Wet concrete with air and accelerator leaves a spraying machine through this last piece, which wears and is changed on site. It must narrow the stream smoothly to an outlet of 50 mm over roughly half a metre, take 10 bar at its root, and survive knocks against rock. At the root it stands on a flat steel face, from which a spigot 75 mm across rises 15 mm into it. A steel clamp ring 40 mm high comes over it from the front. The ring has a recess 104.6 mm across and 7 mm deep against the face, then a passage of 93 mm. No separate seal is provided. 25 a year go on new machines.

Abrasion and knocks call for a tough elastomer, and a long thin cone of it is hard to machine, so it is moulded in TPU. The shape suits a simple tool. The bore narrows from 76 to 50 mm over 475 mm, about 1.6° a side, so the long core draws out without added draft, and the outside tapers with it.

The wall is about 8 mm throughout, which cools evenly. At 10 bar the root sees 1 MPa × 38 / 8 = 4.8 MPa. The TPU is therefore a hard grade, 55 Shore D: with a modulus of about 150 MPa it stretches 4.8 / 150 = 3%, and its strength of about 40 MPa is far off. A soft grade would swell.

A flange 104 mm across and 8 mm thick sits in the 7 mm recess, so the ring squeezes it by 1 mm and it seals itself. The 75 mm spigot backs it from inside, where a soft flange could otherwise pull out. The root is 92 mm outside and passes the ring's 93 mm. The gate is at the flange, away from the outlet.

CAD program (build123d, mm):

```python
"""Nozzle."""

from build123d import *

NOZZLE_L = 475
NOZZLE_FLANGE = (104, 8)
NOZZLE_D = (92, 66)
NOZZLE_WALL = 8
NOZZLE_BORE, NOZZLE_MOUTH = (d - 2 * NOZZLE_WALL for d in NOZZLE_D)

(flange, high), (root, tip) = NOZZLE_FLANGE, NOZZLE_D
with BuildPart() as nozzle:
    with BuildSketch(Plane.XZ):
        Polygon((NOZZLE_BORE / 2, 0), (flange / 2, 0), (flange / 2 - 0.1, high), (root / 2, high), (tip / 2, NOZZLE_L), (NOZZLE_MOUTH / 2, NOZZLE_L), align=None)
    revolve(axis=Axis.Z)

result = nozzle.part
```
